Flexible busbar trunking joins two rails indoors. At each end a hollow shell passes pull and earth current to the joint. Places are from its open end and the middle of its section.
- Outside as the rail, 46 × 46 mm; a sleeve covers the first 98.5 mm and takes earth current from the top face
- Upright M6 bolt at 47 mm, 5 kN, through a 44.2 mm spacer inside
- Plastic adapter, 44.2 mm square, entering from behind and stopping at 130 mm; blind pockets top and bottom, 6 × 6 mm, 1.25 mm deep, centred at 89 mm; pull 200 N
- From 8.8 mm above the middle, the inner parts slope back at 45° to leave 4.2 mm free at the rear
- 16 mm wide earth spring rubbing inside the back wall at mid height
- M4 screw at 103.5 mm, 5.5 mm below the middle, drawing an earth stud against the front wall
- Fault: 0.94 kA for 1 s
- Needn't be watertight
- 20,000 a year

One constant section, 20,000 times a year, suits roll forming. I punch 0.8 mm galvanised steel flat, then form it; 44.4 mm remains inside for the adapter and spacer.

A lock seam leaves the zinc whole, where a weld would burn it, and a leak is allowed. Its four layers take 3.95 mm, all inside the outline, so the sleeve still slides on. Its step starts 8.8 mm above the middle, clear of the earth spring's track.

Paint goes outside only. The top face stays bare under the sleeve, for earth. Beside the tab slots about 147 mm² of steel remains: 940 / 147 = 6.4 A/mm².

Two tabs, 6 × 6 mm, are pushed 13° into the adapter's pockets. Their roots run lengthwise, so the pull bends them across their 6 mm width. With 100 N at the tip, that is 100 × 6 / (0.8 × 6² / 6) = 125 N/mm².

The bolt holes are 6.6 mm and the earth hole 4.5 mm. Two 2 mm pilot holes lie at 8.5 mm.

The part in CadQuery (millimetres):

```python
"""Casing. Its two tabs are pushed into the adapter's pockets after fitting."""

from math import cos, radians, sin, tan
import cadquery as cq

RAIL, CASING_L, CASING_T, CASING_R = 46, 130, 0.8, 1.2
PILOT_X, PILOT_D = 8.5, 2
RAIL_HOLE_X, RAIL_HOLE_D = 47, 6.6
TAB_X, TAB, TAB_R, TAB_SLOT, TAB_LEAN = 89, 6, 2.5, 1, 13
CASING_HOLES = [(PILOT_X, PILOT_D), (RAIL_HOLE_X, RAIL_HOLE_D)]
EARTH_X = 103.5
EARTH_Z = -5.5
M4_CLEAR = 4.5
SEAM_Z, SEAM_STEP, SEAM_HOOK, SEAM_HEM, SEAM_JOGGLE = 16, 1.05, 4, 2.2, 6.5  # lock seam in the back wall


def setback(turn, radius, thickness):
    """How much a bend shortens the middle line of a strip on each side of its corner."""
    return (radius + thickness / 2) * tan(radians(turn / 2))


def polar(length, heading):
    return cq.Vector(length * cos(radians(heading)), length * sin(radians(heading)))


def middle_line(start, heading, course, thickness=0):
    """A course lists, in turn: a straight run, a turn to the left, and that turn's inside radius.

    Gives the point and heading at the start, and at the start, middle and end of each bend, and at the end.
    """
    start = cq.Vector(*start)
    line = [(start, heading)]
    for run, turn, radius in course:
        start += polar(run, heading)
        line.append((start, heading))
        if turn:
            for part in (turn / 2, turn):
                chord = 2 * (radius + thickness / 2) * sin(radians(abs(part) / 2))
                line.append((start + polar(chord, heading + part / 2), heading + part))
            start, heading = line[-1]
    return line


def strip(start, heading, thickness, course):
    """The section of a bent strip."""
    line = middle_line(start, heading, course, thickness)
    left, right = [
        [(point + polar(offset, direction + 90)).toTuple()[:2] for point, direction in line]
        for offset in (thickness / 2, -thickness / 2)
    ]
    section = cq.Workplane("YZ").moveTo(*left[0])
    for side in (left, right[::-1]):
        if side is not left:
            section = section.lineTo(*side[0])
        for i in range(1, len(side) - 1, 3):
            section = section.lineTo(*side[i]).threePointArc(side[i + 1], side[i + 2])
        section = section.lineTo(*side[-1])
    return section.close()


def casing_course():
    """From the hook of the outer edge, round the four walls, through the joggle to the hook of the inner edge."""
    half, hem = RAIL / 2 - CASING_T - CASING_R, SEAM_STEP - CASING_T / 2
    step, knee = 3 * SEAM_STEP, setback(45, CASING_R, CASING_T)
    return [(SEAM_HOOK, 180, hem), (half - SEAM_Z + SEAM_HEM, 90, CASING_R), *[(2 * half, 90, CASING_R)] * 3,
            (half + SEAM_Z - SEAM_JOGGLE - knee, 45, CASING_R), (step / sin(radians(45)) - 2 * knee, -45, CASING_R),
            (SEAM_HEM + SEAM_JOGGLE - step - knee, -180, hem), (SEAM_HOOK, 0, 0)]


def tab_outline(margin=0):
    """From the tab's root on y = 0."""
    width, length = TAB + 2 * margin, TAB + margin
    return (
        cq.Sketch()
        .push([(0, length / 2)])
        .rect(width, length)
        .reset()
        .vertices(">Y")
        .fillet(TAB_R + margin)
    )


staked = True

root = (TAB_X, -TAB / 2, RAIL / 2)
tab = (
    cq.Workplane("XY", origin=root)
    .transformed(rotate=(-TAB_LEAN if staked else 0, 0, 0))
    .placeSketch(tab_outline())
    .extrude(-CASING_T)
)

casing = strip(
    (RAIL / 2 - CASING_T / 2 - 2 * SEAM_STEP, SEAM_Z + SEAM_HOOK - SEAM_HEM), -90, CASING_T, casing_course()
).extrude(CASING_L)
for x, d in CASING_HOLES:
    casing = casing.copyWorkplane(cq.Workplane("XY", origin=(x, 0, RAIL / 2))).pushPoints([(0, 0)]).hole(d)
casing = (
    casing.copyWorkplane(cq.Workplane("XZ", origin=(0, -RAIL / 2, 0)))
    .pushPoints([(EARTH_X, EARTH_Z)])
    .hole(M4_CLEAR, CASING_T)
)
slots = cq.Workplane("XY", origin=root).placeSketch(tab_outline(TAB_SLOT)).extrude(-RAIL)
casing = casing.cut(slots).union(tab).union(tab.mirror("XY"))

result = casing
```
